In a tree shear, this piece holds a 12 mm blade to its swinging carrier and stiffens it from above; 120 are needed a year. With the origin on the pivot, x outward and y to the rear, it joins a 76 mm hub at the origin, the front face of a 12 mm upright web that runs out at 8° to a radius of 185 mm, and the top of a 10 mm bar behind the blade from (189, 15) to (263, −59). Seven M16 screws pass down through it into the blade, on a 152 mm radius round (135, −173), at 46° and every 17° from there. The carrier turns with up to 18 kNm, stems up to 250 mm thick pass in front of the screws, and the plate may take up 24 mm of height above the blade, with free room over that for the screw heads, among grit and sap.

The blade is only 12 mm thick and reaches far from its hub, so the piece above it has to supply the stiffness. I make it 20 mm thick: for the same width that is (20/12)³ = 4.6 times as stiff as the blade, and it leaves 4 mm of the height free.

It is laser-cut from 450 HB plate, the outline in one cut. It fits against the front of the hub, follows the web's front face and covers the bar, so hub, web and bar are tied into one triangle by welds. But the plate's rear edge is flush with the back of the bar, which leaves no corner for a fillet there, and in front the blade fills the corner. So the plate's lower edge has a bevel of 6 mm at 45° along the bar, ground after the cut: the bar's weld lies in that groove, and 4 mm of the bar's 10 mm still meet the plate flat.

In front, the edge is a hollow of 129 mm radius, 23 mm inside the screw line. It follows the round butt of the stem and leaves the blade's cutting part bare. The seven holes are 17.5 mm, so the screws clamp and the bar and web take the cutting push. The plate stays unpainted under the screws and on the blade's seat, so the clamp force doesn't fade as paint creeps.

The model, in CadQuery:

```python
"""Left rim. The pivot is at (180, -82), not at the origin; the plate is fitted turned over, so z = 0 is its upper face."""

import math
import cadquery as cq


def polar(centre, radius, angle):
    return centre[0] + radius * math.cos(math.radians(angle)), centre[1] + radius * math.sin(math.radians(angle))


def heading(a, b):
    return math.degrees(math.atan2(b[1] - a[1], b[0] - a[0]))


SEAM = 0.4  # play on the diameter between the hub and the plate's notch, for welding
CLEARANCE = {8: 9, 10: 11, 12: 13.5, 16: 17.5}
BLADE_PIVOT = (180, -82)
CARRIER_HUB_D = 76
BACK_ANGLE, WEB_T, BACK_LENGTH = 8, 12, 185
RIM_T = {-1: 20, 1: 10}
SCREW_ARC, SCREW_ARC_R, SCREW_ARC_START, SCREW_ARC_STEP = (315, -255), 152, 46, 17
BLADE_SCREWS = [polar(SCREW_ARC, SCREW_ARC_R, SCREW_ARC_START + k * SCREW_ARC_STEP) for k in range(7)]
BACKING_T, BACKING_LENGTH, BACKING_ANGLE = 10, 105, -45
BACKING_BEVEL = 6  # the groove for the weld to the bar behind the blade
BACK_END = polar(polar(BLADE_PIVOT, BACK_LENGTH, BACK_ANGLE), WEB_T / 2, BACK_ANGLE - 90)


def band(*discs):
    """The outline of a taut band laid anticlockwise round discs (x, y, r). A negative r is a hollow, 0 a sharp corner."""
    runs = []
    for a, b in zip(discs, discs[1:] + discs[:1]):
        out = heading(a, b) - 90 + math.degrees(math.asin((a[2] - b[2]) / math.dist(a[:2], b[:2])))
        runs.append((polar(a, a[2], out), polar(b, b[2], out), out))
    outline = cq.Workplane("XY").moveTo(*runs[0][0])
    for (_, end, out), (after, _, out_after), disc in zip(runs, runs[1:] + runs[:1], discs[1:] + discs[:1]):
        outline = outline.lineTo(*end)
        if disc[2]:
            turn = (out_after - out) % 360 if disc[2] > 0 else -((out - out_after) % 360)
            outline = outline.threePointArc(polar(disc, disc[2], out + turn / 2), after)
    return outline.close()


def hub_notch(radius):
    """Where the web's front face meets a circle round the pivot."""
    return polar(BLADE_PIVOT, radius, BACK_ANGLE - math.degrees(math.asin(WEB_T / 2 / radius)))


thickness = RIM_T[-1]

part = (
    band(
        (*BLADE_SCREWS[-1], 22),
        (*SCREW_ARC, 23 - SCREW_ARC_R),
        (*BLADE_SCREWS[0], 22),
        (*polar(polar(BACK_END, BACKING_LENGTH + 4, BACKING_ANGLE), BACKING_T, BACKING_ANGLE + 90), 0),
        (*polar(BACK_END, BACKING_T / math.cos(math.radians(BACKING_ANGLE + 90 - BACK_ANGLE)), BACK_ANGLE), 0),
        (*hub_notch(20), 0),
        (*polar(BLADE_PIVOT, 20, 200), 0),
    )
    .extrude(thickness)
    .pushPoints([BLADE_PIVOT])
    .circle((CARRIER_HUB_D + SEAM) / 2)
    .cutBlind(thickness)
    .pushPoints(BLADE_SCREWS)
    .circle(CLEARANCE[16] / 2)
    .cutBlind(thickness)
)

along_bar = cq.selectors.ParallelDirSelector(cq.Vector(*polar((0, 0), 1, BACKING_ANGLE), 0))
# the highest edge here is the lower one once the plate is turned over
result = part.faces(">Z").edges(along_bar).chamfer(BACKING_BEVEL)
```
